Please design the plate that divides and cools the arc in a 690 V load-break switch. Three of them lie one above the other at 2.6 mm pitch, inside a contact gap of 10 mm, or 8 mm in the neutral.

They sit in a moulded cage. Distances are from the pole's centre plane:
- The cage's mouth is at 28 mm and the inner face of its rear wall at 42.5 mm.
- Side grooves, 1.4 mm high, are 47.2 mm apart at their bottoms.
- The rear wall is 2.5 mm thick and has a slot of 12.2 x 1.4 mm for each plate. Behind it, 0.85 mm is free before the chamber's wall.

On every operation a pair of copper blades moves through all three plates. The pair is up to 18 mm wide and reaches 36 mm from the centre plane. A leaf spring 0.8 mm thick lies on the outer face of each blade and reaches 31 mm, which makes the pair up to 19.6 mm wide there. Neither blades nor springs may ever touch the plates.

The plates have to stay in place through 3,000 operations with hot gas blowing past. Each switch takes 24, so we need 48,000 a year.

Steel is magnetic, so a fork of it draws the arc away from the blades and into its notch. Three plates cut one arc into four shorter ones. At 1.2 mm thick they leave 1.4 mm between them for the gas, and the stack is 2 x 2.6 + 1.2 = 6.4 mm high, inside even the neutral's 8 mm gap.

The plate is 47 mm wide and 14.5 mm deep, and fills the cage from mouth to rear wall. The notch is 24 mm wide, 3 mm clear of the blades on each side and 2.2 mm clear of their springs. It ends 38.5 mm from the centre plane, 2.5 mm beyond their tips. That leaves a yoke of 4 mm joining two legs of 11.5 mm.

A tang 12 mm wide passes through the rear wall and is staked behind it. The spread head is 13.4 mm wide, so it catches 0.6 mm on each side of the slot. It stands out 0.7 mm, within the 0.85 available. No screw or glue has to survive the arc.

At 48,000 a year a flat blank of zinc-plated DC01 is the obvious choice.

CAD program (CadQuery, mm):

```python
"""Splitter. The steel fork draws the arc into its notch. Its tang passes through the cage's back wall, and is spread behind it.
Drawn as staked: the blank's tang is straight, 12 mm wide and 3.28 mm long, so that it passes the slot.
Y = 0 is the inner face of that wall, 42.5 mm from the pole's centre plane; Y points away from that plane."""

import cadquery as cq

EDGE_R = 1
CAGE_Y0 = 28
CAGE_Y1 = 45
CAGE_BACK = 2.5
SPLITTER_T, SPLITTER_W, SPLITTER_NOTCH, SPLITTER_NOTCH_R, SPLITTER_YOKE = 1.2, 47, 24, 3, 4
TANG_W, TANG_HEAD_W, TANG_HEAD_H = 12, 13.4, 0.7

reach = CAGE_Y1 - CAGE_Y0 - CAGE_BACK

notch = (
    cq.Workplane("XY")
    .center(0, -reach)
    .rect(SPLITTER_NOTCH, 2 * (reach - SPLITTER_YOKE))
    .extrude(SPLITTER_T)
    .edges("|Z")
    .fillet(SPLITTER_NOTCH_R)
)

tang = cq.Workplane("XY").rect(TANG_W, 2 * CAGE_BACK).extrude(SPLITTER_T)
tang_head = (
    cq.Workplane("XY")
    .center(0, CAGE_BACK + TANG_HEAD_H / 2)
    .rect(TANG_HEAD_W, TANG_HEAD_H)
    .extrude(SPLITTER_T)
)

splitter = (
    cq.Workplane("XY")
    .center(0, -reach / 2)
    .rect(SPLITTER_W, reach)
    .extrude(SPLITTER_T)
    .edges("|Z")
    .fillet(EDGE_R)
    .cut(notch)
    .union(tang)
    .union(tang_head)
)

result = splitter
```
